Cushions are needed between a 7 inch touch panel and the rigid frame behind it, four for the one robot.

- The gap between panel and frame is 2 mm.
- Along its long edges, the panel may be touched only on a border 7 mm wide, outside the picture.
- The frame backs that border over its full width.
- The cushions keep the glass against its window without rattle and take up the scatter of printed parts.
- A fingertip presses the glass inward with up to 4 N, at worst over a single cushion.
- They stay on the frame when the panel is taken out.

A soft strip that is always squeezed does all of this. I take foam 3 mm thick and let the 2 mm gap compress it by a third, so it still presses if the printed parts leave the gap a few tenths too wide.

Each pad is 30 × 6 mm, which keeps it inside the 7 mm border. Under a 4 N fingertip directly over one pad, the pressure is 4 / 180 = 0.022 MPa; whether the chosen foam holds the glass still at that is to be tried with the panel fitted.

The outline is a plain rectangle with 1 mm corners, cut from sheet by laser, so four pads need no die. Glue on one face keeps them on the frame.

CAD program (OpenSCAD, mm):

```openscad
// Foam pad.

$fn = 96;

FOAM_PAD = [30, 6, 3];

module rounded(size, radius, at, span) {
    translate([at[0], at[1], span[0]])
        linear_extrude(span[1] - span[0])
            offset(r = radius)
                square([size[0] - 2 * radius, size[1] - 2 * radius], center = true);
}

rounded([FOAM_PAD[0], FOAM_PAD[1]], 1, [0, 0], [0, FOAM_PAD[2]]);
```
